A piston moves lengthwise in this gripper, but its jaws move sideways. Design the crank that links them.

Put the datum at its fixed pivot, a 2 mm h6 pin. A 2.5 mm drive pin runs on a lengthwise line 5.0 mm toward the centre, from 2.2 behind the pivot to 2.4 ahead. The jaw has a crosswise-driven notch 3.28 mm wide. The notch centre must move outward 5.64 mm, starting 0.6 mm on the centre side of the pivot. The notch lets the driving end stand up to 7.5 mm ahead of the pivot; its inner wall extends back to 4.92 mm ahead.

The body slot is 3.0 mm high. The drive pin pushes with up to 65 N lengthwise. Either face may be up, and the pivot is inserted blind. Grease is present. Annual need: 3,000, at two per gripper.

Small pins rubbing under load call for hard contact faces. The lever is O1 tool steel, milled from strip with fork, bore and tip in one set-up, then hardened and ground to 2.8 mm for the 3.0 mm slot.

A 7.2 mm arm gives the required jaw stroke in asin(0.6/7.2) + asin(5.04/7.2) = 49 degrees. Its round 3.2 mm tip has 0.08 mm of play in the notch. The arm narrows toward the tip because it leans over the notch's inner wall when open.

The fork slot is 2.56 mm wide, with a flared mouth to find the drive pin. Each prong is 1.32 mm wide. At the end of travel the pin presses with 72 N, giving at most 72 × 1.92/0.81 = 170 MPa.

The pivot bore is 2.05 mm and countersunk on both faces, so a blind pin finds it whichever way the lever lies.

The part in FreeCAD (millimetres):

```python
"""Lever. A bell crank: a fork for the drive pin, and a round tip for the jaw's notch"""

import FreeCAD as App
import Part
from FreeCAD import Vector
from math import asin, atan, degrees

EDGE, FINE_EDGE = 0.3, 0.2  # chamfers on outside edges and lead-ins
PIVOT_X, PIVOT_Y = 15.5, 5.0
PIVOT_D = 2.0
DRIVE_D = 2.5
PIN_PLAY = 0.05
FORK_PLAY = 0.06
DRIVE_X = 17.7  # when closed
LONG_ARM, TIP_Y = 7.2, 4.4  # the lever tip stands TIP_Y off centre when closed
ARM_SHUT = degrees(asin((PIVOT_Y - TIP_Y) / LONG_ARM))
FORK_SHUT = degrees(atan((DRIVE_X - PIVOT_X) / PIVOT_Y))
LEVER_T = 2.8
HUB_R, TIP_D, LEVER_FILLET = 2.6, 3.2, 1.3
ARM_AT_TIP, ARM_AT_HUB = (0.1, 1.1), (-1.5, 1.6)  # the long arm's inner and outer flank; it is necked to lean over the notch's inner wall
FORK_W, FORK_L, FORK_ROOT, FORK_R = DRIVE_D + FORK_PLAY, 6.2, 4.9, 0.6
FORK_ANGLE = FORK_SHUT - ARM_SHUT - 90  # from the lever's own +x; the long arm lies along -x

UP = Vector(0, 0, 1)


def u_prism(points, arc_middle):
    """A prism on an open run of points, closed by an arc, turned to the fork's angle"""
    points = [Vector(x, y, 0) for x, y in points]
    arc = Part.Arc(points[-1], Vector(arc_middle, 0, 0), points[0]).toShape()
    wire = Part.Wire(Part.makePolygon(points).Edges + [arc])
    return Part.Face(wire).extrude(UP * LEVER_T).rotated(Vector(0, 0, 0), UP, FORK_ANGLE)


def upright_edges(shape):
    return [e for e in shape.Edges if abs(e.CenterOfMass.z - LEVER_T / 2) < 1e-4]


def lever_outline():
    # The hub and the fork; the fork's front flank runs on into the long arm
    hub = u_prism([(0, -HUB_R), (FORK_L, -HUB_R), (FORK_L, HUB_R), (0, HUB_R)], -HUB_R)
    corners = [Vector(0, y, 0) for y in ARM_AT_HUB] + [Vector(-LONG_ARM, y, 0) for y in reversed(ARM_AT_TIP)]
    arm = Part.Face(Part.makePolygon(corners + corners[:1])).extrude(UP * LEVER_T)
    tip = Part.makeCylinder(TIP_D / 2, LEVER_T, Vector(-LONG_ARM, 0, 0))
    outline = hub.fuse([arm, tip]).removeSplitter()
    outline = outline.makeFillet(LEVER_FILLET, [e for e in upright_edges(outline) if -LONG_ARM < e.CenterOfMass.x < -HUB_R / 2])
    return outline.makeFillet(FORK_R, sorted(upright_edges(outline), key=lambda e: e.CenterOfMass.y)[:2])


lever = lever_outline()
slot = u_prism(
    [
        (FORK_ROOT, -FORK_W / 2),
        (FORK_L - EDGE, -FORK_W / 2),
        (FORK_L + EDGE, -FORK_W / 2 - 2 * EDGE),  # lead-in for the drive pin
        (FORK_L + EDGE, FORK_W / 2 + 2 * EDGE),
        (FORK_L - EDGE, FORK_W / 2),
        (FORK_ROOT, FORK_W / 2),
    ],
    FORK_ROOT - FORK_W / 2,
)
lever = lever.cut(slot)
lever = lever.makeChamfer(FINE_EDGE, [e for e in lever.Edges if e.CenterOfMass.z > LEVER_T - 1e-4])

# Either face may look up, so both have a lead-in for the pivot
pivot_r = (PIVOT_D + PIN_PLAY) / 2
lever = lever.cut([
    Part.makeCylinder(pivot_r, LEVER_T),
    Part.makeCone(pivot_r + EDGE, pivot_r, EDGE),
    Part.makeCone(pivot_r, pivot_r + EDGE, EDGE, Vector(0, 0, LEVER_T - EDGE)),
])

result = lever
Part.show(result)
```
